A 50 kg robot's hand tilts ±120° about axis Y and carries the tool's drive on axis X; both cross at zero. It straddles a barrel 110 mm across and 100 wide, with an 84 mm neck behind. The tilt reducer enters from +Y: flange 162 × 12 with its outer face at Y 84, twelve M6 on 149, nose 136 reaching Y 53. The tool reducer seats at X 140: spigot 110 × 22, twelve M5 on 123. At Y −70 stand two 45 mm cartridges, at X 0 and 88, each with four M5 on 58, a 10 mm pin between them, and a cover with six M4, 44 mm from the cartridges' axes. Bevel gears meet at X 88 and need grease. A 6 mm gauge pin at X −88 sets the tilt. A gauge with two pins sets the tool's axis, from a 6 mm hole in the side of the nose at X 131, 240° from +Y towards +Z. Peak torques are 520 N m about Y and 290 about X. 300 yearly.

Reducer on one side, bearing on the other: this is a fork, and its seats must stay in line under load. I make it of ductile iron, sand-cast lying down with the parting through both axes. One core forms the tilt reducer's room; three sides are milled.

The fork's inner faces stand at 52 mm, 2 mm off the barrel. The bridge between them is rounded at 29 mm about X 88, which leaves 88 − 29 − 55 = 4 mm to the barrel. Behind, it narrows to a wedge, so that the neck passes at 120°. The cheek under the cartridges is 18 mm thick at the parting.

The cast corners where the fork's arms meet the bridge have a radius of 3 mm. Sharp ones would start cracks under load, and the mould's sand would crumble there. The barrel's rim stands 4 mm from the bridge, beyond the radius, so it keeps its 2 mm to the arms. The nose's milled rim stands (138 − 134) / 2 = 2 mm outside the tool reducer's flange, where a sharp edge would cut a hand, so it has a 0.5 mm chamfer.

The bore round the reducer's nose has 0.1 mm of extra play. The cartridge opposite centres the fork first, then the twelve M6 screws are tightened; at about 9 kN each they hold 12 × 9 × 0.15 × 74.5 = 1,200 N m by friction.

Two M10 ports grease the bevel room.

The part in FreeCAD (millimetres):

```python
"""Tilting housing."""

import math
import FreeCAD as App
import Part
from FreeCAD import Vector

HAND_LENGTH = 190                       # wrist centre to the tool flange
PITCH = {3: 0.5, 4: 0.7, 5: 0.8, 6: 1, 8: 1.25, 10: 1.5, 12: 1.75, 16: 2, 20: 2.5}
TAP_DRILL = {3: 2.5, 4: 3.3, 5: 4.2, 6: 5, 8: 6.8, 10: 8.5, 12: 10.2, 16: 14}
DRILL_POINT, JIG_POINT = 140, 118
STOCK = 3                               # machining stock on castings
SLAB_DRAFT = 1
BREAK = 0.5
ZERO_D = 6                              # each axis has two reamed holes, which a gauge pin, or on the tool's axis a gauge with two pins, joins at its zero
PLUG_M = 10
WAYS = {"+X": (1, 0, 0), "+Y": (0, 1, 0), "-Y": (0, -1, 0), "+Z": (0, 0, 1), "-Z": (0, 0, -1)}


def facing(way, x=0, y=0, z=0):
    x_dir = Vector(0, 1, 0) if way[1] == "X" else Vector(1, 0, 0)
    z_dir = Vector(*WAYS[way])
    return App.Placement(Vector(x, y, z), App.Rotation(x_dir, z_dir.cross(x_dir), z_dir, "ZXY"))


def shifted(plane, x=0, y=0, z=0):
    """A plane moved along its own axes."""
    return plane * App.Placement(Vector(x, y, z), App.Rotation())


def turned(plane, angle):
    """A plane turned about its normal."""
    return plane * App.Placement(Vector(), App.Rotation(Vector(0, 0, 1), angle))


def polar(radius, angle):
    return radius * math.cos(math.radians(angle)), radius * math.sin(math.radians(angle))


def radial(plane, radius, angle, height):
    """A plane that looks outward from the normal of another."""
    return turned(plane, angle) * App.Placement(Vector(radius, 0, height), App.Rotation(Vector(0, 1, 0), 90))


def circle_of(pcd, count):
    """Points on a bolt circle; they straddle the axes."""
    return [polar(pcd / 2, 180 / count + k * 360 / count) for k in range(count)]


def spun(profile, plane):
    """A solid of revolution about the plane's normal, from corners (diameter, height)."""
    points = [Vector(d / 2, 0, z) for d, z in profile]
    face = Part.Face(Part.makePolygon([*points, points[0]]))
    return face.revolve(Vector(), Vector(0, 0, 1), 360).transformed(plane.toMatrix())


def ring_face(plane, d, stock):
    """The room over a round face."""
    return spun([(0, 0), (d, 0), (d, stock + 1), (0, stock + 1)], plane)


def flat(plane, length, width, stock):
    """The room over a face that is cut from end to end."""
    return Part.makeBox(length, width, stock + 1, Vector(-length / 2, -width / 2, 0)).transformed(plane.toMatrix())


def seat(plane, d, depth, chamfer=0.5):
    """A bore."""
    mouth = [(d, -chamfer), (d + 2 * chamfer, 0)] if chamfer else [(d, 0)]
    return spun([(0, -depth), (d, -depth), *mouth, (0, 0)], plane)


def holes(plane, points, d, depth, tap=0, thread=0, point=DRILL_POINT, sink=0):
    """Drilled holes; sink: across the countersink."""
    tip = d / 2 / math.tan(math.radians(point / 2))
    wide = tap or d
    profile = [(0, -depth - tip), (d, -depth)]
    if tap:
        profile += [(d, -thread), (tap, -thread)]
    profile += [(wide, (wide - sink) / 2), (sink + 2, 1), (0, 1)] if sink else [(wide, 0), (0, 0)]
    return Part.makeCompound([spun(profile, shifted(plane, u, v)) for u, v in points])


def tapped_for(plane, points, m, length, grip):
    """Tapped holes for bolts; the plane is under the heads."""
    thread = length - grip + 2 * PITCH[m]
    return holes(shifted(plane, z=-grip), points, TAP_DRILL[m], thread + 2 * PITCH[m], m, thread)


def grease_hole(plane, depth):
    return holes(plane, [(0, 0)], TAP_DRILL[PLUG_M], depth, PLUG_M, 14, sink=PLUG_M + 2 * BREAK)


def zero_hole(plane, depth):
    return holes(plane, [(0, 0)], ZERO_D, depth, point=JIG_POINT, sink=ZERO_D + 2 * BREAK)


def between(low, high):
    """All that lies between two levels along Y; both faces fall back from the parting plane with a degree of draft."""
    far = 300
    back = far * math.tan(math.radians(SLAB_DRAFT))
    section = [(low, 0), (low + back, -far), (high - back, -far), (high, 0), (high - back, far), (low + back, far), (low, 0)]
    return Part.Face(Part.makePolygon([Vector(-far, y, z) for y, z in section])).extrude(Vector(2 * far, 0, 0))


J5_REDUCER = {"flange_d": 162, "flange": 12, "nose_d": 136, "case_holes": circle_of(149, 12), "case_m": 6}
J6_REDUCER = {"back_d": 110, "back": 22, "flange": 12, "out": 36, "case_holes": circle_of(123, 12), "case_m": 5}

FORK_HALF, RING_D, RING_FACE, CHEEK_D, CHEEK_FACE = 52, 190, 84, 100, -70
CROSS_MODULE, CROSS_TEETH = 2, 22                                       # the three spur gears beside the wrist
CROSS_X = 2 * CROSS_MODULE * CROSS_TEETH
CROSS_D = 45
CROSS_FLANGE = 6
TOOL_FLANGE_THICK, NOSE_D = 14, 138
COVER_HIGH = 29
COVER_WALL = 12
J5_COVER_RIM = 6
IDLER_PIN_D = 10
BRIDGE_R = 29                                                           # 4 clear of the barrel, as both are cast
FORK_FILLET = 3                                                         # in the cast corners between the fork's arms and the bridge
FORK_PLAY = 0.1                                                         # round the J5 reducer's case, so that the trunnion centres the fork before the case is screwed tight
J5_ZERO_X = -88
J6_ZERO = 240
J6_PLUG_X, J6_PLUG_Z = 106, 67
J6_PLANE = facing("+X", HAND_LENGTH - TOOL_FLANGE_THICK - J6_REDUCER["out"])
CHEEK = facing("-Y", y=CHEEK_FACE)
J5_CASE_BOLTS = (facing("+Y", y=RING_FACE + J5_COVER_RIM), J5_REDUCER["case_holes"], J5_REDUCER["case_m"], 25, J5_COVER_RIM + J5_REDUCER["flange"])
J6_CASE_BOLTS = (shifted(J6_PLANE, z=J6_REDUCER["flange"]), J6_REDUCER["case_holes"], J6_REDUCER["case_m"], 20, J6_REDUCER["flange"])
CROSS_HOLES = circle_of(58, 4)
CROSS_BOLTS = (shifted(CHEEK, z=CROSS_FLANGE), [(x + u, v) for x in (0, CROSS_X) for u, v in CROSS_HOLES], 5, 14, CROSS_FLANGE)
COVER_HOLES = [(x + u, v) for x, angles in ((0, (100, 180, 260)), (CROSS_X, (80, 0, -80))) for u, v in (polar((CHEEK_D - COVER_WALL) / 2, a) for a in angles)]
COVER_BOLTS = (shifted(CHEEK, z=COVER_HIGH - 5.5), COVER_HOLES, 4, 30, COVER_HIGH - 5.5)
GREASE_PORTS = [shifted(facing(side, J6_PLUG_X), z=J6_PLUG_Z) for side in ("+Z", "-Z")]
HAND_HOLES = [
    *[grease_hole(port, 47) for port in GREASE_PORTS],
    # the countersink runs out of the ring's rim, and its seam is turned into that gap
    zero_hole(turned(facing("+Y", J5_ZERO_X, RING_FACE), 160), RING_FACE - FORK_HALF + 2),
    zero_hole(radial(J6_PLANE, NOSE_D / 2, J6_ZERO, -9), 8),
]
HAND_CUTS = {
    "ring": ring_face(facing("+Y", y=RING_FACE), RING_D + 8, 2 * STOCK),
    "J5 flange recess": seat(facing("+Y", y=RING_FACE), J5_REDUCER["flange_d"] + 2, J5_REDUCER["flange"]),
    "J5 case pilot": seat(facing("+Y", y=RING_FACE - J5_REDUCER["flange"]), J5_REDUCER["nose_d"] + FORK_PLAY, RING_FACE - J5_REDUCER["flange"] - FORK_HALF + 1),
    "J5 case screws": tapped_for(*J5_CASE_BOLTS),
    "cheek": flat(shifted(CHEEK, CROSS_X / 2), CROSS_X + CHEEK_D + 10, CHEEK_D + 10, 2 * STOCK),
    "trunnion": seat(CHEEK, CROSS_D, -CHEEK_FACE - FORK_HALF + 2),
    "second cartridge": seat(shifted(CHEEK, CROSS_X), CROSS_D, -CHEEK_FACE - 3),
    "idler pin": holes(CHEEK, [(CROSS_X / 2, 0)], IDLER_PIN_D, -CHEEK_FACE - FORK_HALF + 2),
    "cartridge screws": tapped_for(*CROSS_BOLTS),
    "cover screws": tapped_for(*COVER_BOLTS),
    "nose": flat(J6_PLANE, NOSE_D + 30, NOSE_D + 10, 2 * STOCK),
    "J6 case pilot": seat(J6_PLANE, J6_REDUCER["back_d"], J6_REDUCER["back"] + 1),
    "bevel room": seat(shifted(J6_PLANE, z=-J6_REDUCER["back"] - 1), 46, J6_PLANE.Base.x - J6_REDUCER["back"] - 1 - CROSS_X, 0),
    "J6 case screws": tapped_for(*J6_CASE_BOLTS),
    "edge of the nose": spun([(NOSE_D - 8 * BREAK, 3 * BREAK), (NOSE_D + 4 * BREAK, 3 * BREAK), (NOSE_D + 4 * BREAK, -3 * BREAK)], J6_PLANE),
}


def hand_outside():
    nose = J6_PLANE.Base.x
    through = Vector(0, 2 * RING_FACE, 0)

    def at(x, z):
        return Vector(x, -RING_FACE, z)

    # the bridge's rear is a wedge, which lets J5 tilt 120 degrees
    rise, run = 54, nose - 34 - CROSS_X         # the wedge's flanks are tangent to the round front, so that the fork's fillets run on
    x, z = polar(BRIDGE_R, math.degrees(math.atan2(rise, run) + math.acos(BRIDGE_R / math.hypot(rise, run))))
    wedge = Part.makePolygon([at(CROSS_X + x, -z), at(nose - 34, -54), at(nose - 4, -54), at(nose - 4, 54), at(nose - 34, 54), at(CROSS_X + x, z)])
    front = Part.Arc(at(CROSS_X + x, z), at(CROSS_X - BRIDGE_R, 0), at(CROSS_X + x, -z)).toShape()
    bridge = Part.Face(Part.Wire([*wedge.Edges, front])).extrude(through)
    bridge = bridge.makeFillet(10, [e for e in bridge.Edges if e.BoundBox.YLength > RING_FACE and e.CenterOfMass.x > CROSS_X])
    bridge = bridge.common(between(-FORK_HALF - 7, FORK_HALF + 7))

    r = CHEEK_D / 2
    slot = Part.Wire([
        Part.LineSegment(at(0, r), at(CROSS_X, r)).toShape(),
        Part.Arc(at(CROSS_X, r), at(CROSS_X + r, 0), at(CROSS_X, -r)).toShape(),
        Part.LineSegment(at(CROSS_X, -r), at(0, -r)).toShape(),
        Part.Arc(at(0, -r), at(-r, 0), at(0, r)).toShape(),
    ])
    cheek = Part.Face(slot).extrude(through).common(between(CHEEK_FACE - 4, -FORK_HALF))

    web = Part.Face(Part.makePolygon([at(40, -80), at(nose - 12, -36), at(nose - 12, 36), at(40, 80), at(40, -80)])).extrude(through)
    web = web.common(between(FORK_HALF, FORK_HALF + 16))

    # the draft turns at the parting, so one half gets its fillets and is mirrored
    half = bridge.multiFuse([cheek, web]).common(Part.makeBox(600, 600, 300, Vector(-300, -300, 0))).removeSplitter()
    corners = [e for e in half.Edges
               if abs(abs(e.CenterOfMass.y) - FORK_HALF) < 0.8 and CROSS_X - BRIDGE_R < e.CenterOfMass.x < CROSS_X]
    half = half.makeFillet(FORK_FILLET, corners)
    fork = half.fuse(half.mirror(Vector(), Vector(0, 0, 1))).removeSplitter()

    ring = spun([(0, FORK_HALF - 2), (RING_D - 12, FORK_HALF - 2), (RING_D, FORK_HALF + 4), (RING_D, RING_FACE - 5), (RING_D - 20, RING_FACE + 5), (0, RING_FACE + 5)], facing("+Y"))
    ring = ring.common(between(FORK_HALF, RING_FACE + 4)).cut(web)      # the web fills its own share of the ring
    fork = fork.fuse(ring).removeSplitter()

    # the seam of the nose is turned into the cheek
    fork = fork.fuse(spun([(0, nose - 46), (NOSE_D - 36, nose - 44), (NOSE_D, nose - 26), (NOSE_D, nose + 5), (0, nose + 5)], turned(facing("+X"), 180)))
    for port in GREASE_PORTS:
        fork = fork.fuse(spun([(0, -29), (22, -29), (18, 0), (0, 0)], port))
    return fork.removeSplitter()


hand = hand_outside()
for tool in [*HAND_CUTS.values(), *HAND_HOLES]:
    hand = hand.cut(tool)

result = hand.removeSplitter()
Part.show(result)
```
